- Keeps splashes out of the joint between a motor's rear face and its electronics housing (IP54).
- Datum: the shaft axis, which passes square through the joint.
- Motor side: a 46 mm square land, corners R4, touches the housing metal to metal. Round it the face lies 0.65 lower, out to a 57 mm square with R2 corners.
- Housing side: flat, 56.2 wide at its foot.
- An opening for the motor's leads, 16 wide with R3 corners, reaches 24.8 above the axis and must stay clear.
- All screws lie inside the land.
- The joint is closed once in assembly and seldom opened. The piece has to stay on the motor while the housing is brought up.
- 10,000 needed a year.

The gap is fixed at 0.65 by metal, so the seal only has to fill it with a steady squeeze. Closed-cell EPDM foam 1 mm thick is pressed by 35%. It needs little force, takes up casting errors and holds no water. Its adhesive side keeps it on the motor during assembly.

It is a flat frame, so a steel-rule die cuts it from sheet. The outside is 56.2 square, so nothing sticks out at the housing's narrow foot. The inside is 46.3 square, which leaves 0.15 round the land; foam caught on the land would hold the metal faces apart.

The frame is about 5 wide. Above the axis it is cut back for the leads, and 3.3 remains there, its narrowest sealing width.

The part in FreeCAD (millimetres):

```python
"""Motor gasket."""

import math
import FreeCAD as App
import Part
from FreeCAD import Vector

REAR_FLANGE_R = 2
JOINT_FACE, JOINT_FACE_R = 46, 4  # the housing is drawn against this square, metal to metal; the gasket lies round it
GASKET_T = 1
PARTING_Z = 57.6
HOUSING_W = 57.4
DRAFT = 0.5
PARTING_STEP = 0.1  # the parting shows as a line along each side
LEAD_WINDOW, WINDOW_AT = (16, 10), 19.8
GASKET_PLAY = 0.15


def lean(length, degrees):
    return length * math.tan(math.radians(degrees))


def rounded_plate(width, height, radius, y=0):
    plate = Part.makeBox(width, height, GASKET_T, Vector(-width / 2, y - height / 2, 0))
    corners = [e for e in plate.Edges if e.BoundBox.ZLength > GASKET_T / 2]
    return plate.makeFillet(radius, corners)


FOOT_HALF = HOUSING_W / 2 - PARTING_STEP - lean(PARTING_Z, DRAFT)

gasket = rounded_plate(2 * FOOT_HALF, 2 * FOOT_HALF, REAR_FLANGE_R)
gasket = gasket.cut(rounded_plate(JOINT_FACE + 2 * GASKET_PLAY, JOINT_FACE + 2 * GASKET_PLAY, JOINT_FACE_R + GASKET_PLAY))
gasket = gasket.cut(rounded_plate(LEAD_WINDOW[0], 2 * LEAD_WINDOW[1], 3, y=WINDOW_AT - LEAD_WINDOW[1] / 2))

result = gasket.removeSplitter()
Part.show(result)
```
